Design the rear cross member of an instrument's hood. It joins the two side frames, carries the hinges and holds the rear edge of the top window.

Measure forward from the hinge axis and sideways from the hood's middle. The side frames are folded from 3 mm aluminium sheet; their top flanges end 487 mm either side of the middle, and the hood's top should be flush. Three hinges sit at the middle and at 426 mm either side. Each has a flap under the member with two 4.5 mm holes, 20 mm forward and 20 mm either side of the hinge's middle. The hinge knuckles need everything up to 7.5 mm forward. The 5 mm window also lies underneath. Its rear edge is 32 mm forward, and it has two 5.5 mm holes 44 mm forward, 167 mm either side.

Gas springs push the hood away from its hinges with up to 200 N at each side, within 9 degrees of the plane of its top, 68 mm outside the outer hinges. 100 a year.

The springs push almost in the plane of the hood's top, so a flat strip on edge to the load is stiff enough and needs no fold. At the outer hinge the moment is 200 N x 68 mm = 13.6 N·m. A strip 45 mm wide and 3.04 mm thick has a section modulus of 1,026 mm³ that way, which gives 13 MPa. The 9 degrees bend it the weak way with 200 N x sin 9° x 68 mm = 2.1 N·m, or 31 MPa over 69 mm³, which is still low.

I laser-cut it from 5052-H32, the same thickness as the side frames, so that it can be TIG-welded between their flanges, dressed flush and powder-coated with them. It is 974 mm long. The rear edge lies 8 mm forward of the hinge axis, just clear of the knuckles. The front edge at 53 mm laps the window by 21 mm.

Eight 4 mm holes take press-in M4 studs: six for the hinge flaps and two for the window. With studs, no screw head shows on top, and hinges and window are nutted from below.

CAD program (OpenSCAD, mm):

```openscad
// Hinge bar, drawn in the instrument's coordinates with the hood shut: the hinge axis lies at y = 468, the hood's middle at x = 730 and its top at z = 715; forward is -y.

$fn = 96;
eps = 0.01;

T_ALU = 3.04;
TOP = 715;

function about(middle, half) = [middle - half, middle + half];
function row(first, pitch, count) = [for (i = [0 : count - 1]) first + pitch * i];

HINGE_Y = 468;
HINGE_X = row(304, 426, 3);
HOOD_X = [215, 1245];
HOOD_Y = [3, 460];
HOOD_MID = (HOOD_X[0] + HOOD_X[1]) / 2;
HOOD_FLANGE = 28;
PANE_TOP = TOP - T_ALU;
HINGE_BAR_Y0 = 415;
HOOD_THIRDS = about(HOOD_MID, 167);
TOP_STUDS = [for (x = HOOD_THIRDS) [x, 424]];
HINGE_STUDS = [for (middle = HINGE_X, x = about(middle, 20)) [x, HINGE_Y - 20]];

HOOD_BAR_X = [HOOD_X[0] + HOOD_FLANGE, HOOD_X[1] - HOOD_FLANGE];

// A rectangle between two pairs of coordinates.
module span(u, v) {
    translate([u[0], v[0]])
        square([u[1] - u[0], v[1] - v[0]]);
}

translate([0, 0, PANE_TOP])
    difference() {
        linear_extrude(height = T_ALU)
            span(HOOD_BAR_X, [HINGE_BAR_Y0, HOOD_Y[1]]);

        for (p = concat(TOP_STUDS, HINGE_STUDS))
            translate([p[0], p[1], -eps])
                cylinder(d = 4, h = T_ALU + 2 * eps);
    }
```
